We need the small gear that sits on a gearmotor's output shaft and drives a robot wheel's gear.

Distances are from the motor's mounting face. The shaft is 3 mm in diameter and ends at 10.5 mm; from 3 mm onward it has a flat 0.5 mm deep. The mating gear is acetal with 39 teeth, module 0.5, 20 degree pressure angle, and lies from 2.75 to 6.75 mm. The centres are 14 mm apart. The housing leaves a round space of 5.7 mm radius, from 2 to 11.2 mm.

Torque is 0.035 N m either way, at about 92 rpm. The pinion must come off when a motor is changed. There is no lubrication.

The centres leave 17 teeth for this gear: 2 x 14 / 0.5 − 39. Free-cutting brass is easy to turn and hob, and runs dry against acetal.

The toothed part is 4.5 mm wide for a 4 mm gear, so 0.25 mm to spare at each end keeps full contact if either gear sits slightly off.

To make it removable I use an M2 set screw on the motor's flat. It needs plain metal beside the teeth, so a hub 3.7 mm long follows them, for a total length of 8.2 mm. The hub is 7 mm across, just under the 7.25 mm root circle, so the hob can run out over it. Its wall is 2 mm thick, five turns of thread. A 3 mm long screw reaches 4 mm radius and clears the housing.

The model, in CadQuery:

```python
"""Pinion. z = 0 is its toothed end, 2.5 mm from the motor's mounting face; the hub points away from the motor."""

import math
import cadquery as cq

lead_in = 0.3
module = 0.5
pinion_teeth = 17
backlash = 0.04
pinion_t = 4.5
pinion_hub_d = 7
pinion_hub_h = 3.7
motor_shaft_d = 3


def polar(r, angle):
    return r * math.cos(math.radians(angle)), r * math.sin(math.radians(angle))


def gear_outline(teeth):
    """Involute teeth, 20 degrees, the first on +x."""
    pitch_r = module * teeth / 2
    base_r, root_r, tip_r = pitch_r * math.cos(math.radians(20)), pitch_r - 1.25 * module, pitch_r + module

    def involute(r):
        angle = math.acos(min(base_r / r, 1))
        return math.tan(angle) - angle

    def half(r):
        return math.degrees((math.pi * module / 2 - backlash) / (2 * pitch_r) + involute(pitch_r) - involute(r))

    radii = (root_r, pitch_r, tip_r)
    outline = cq.Workplane("XY").moveTo(*polar(root_r, -half(root_r)))
    for k in range(teeth):
        middle = 360 * k / teeth
        rising = [polar(r, middle - half(r)) for r in radii]
        falling = [polar(r, middle + half(r)) for r in reversed(radii)]
        if k > 0:
            outline = outline.lineTo(*rising[0])
        outline = (
            outline.threePointArc(rising[1], rising[2])
            .lineTo(*falling[0])
            .threePointArc(falling[1], falling[2])
        )
    return outline.close()


pinion = (
    gear_outline(pinion_teeth)
    .extrude(pinion_t)
    .union(cq.Workplane("XY").circle(pinion_hub_d / 2).extrude(pinion_t + pinion_hub_h))
    .cut(cq.Workplane("XY").circle(motor_shaft_d / 2).extrude(pinion_t + pinion_hub_h))
)
pinion = (
    pinion.faces("<Z")
    .edges(cq.selectors.NearestToPointSelector((0, 0, 0)))
    .chamfer(lead_in)
)
pinion = pinion.cut(
    cq.Workplane("YZ")
    .center(0, pinion_t + pinion_hub_h / 2)
    .circle(2 / 2)
    .extrude(pinion_hub_d)
)

result = pinion
```
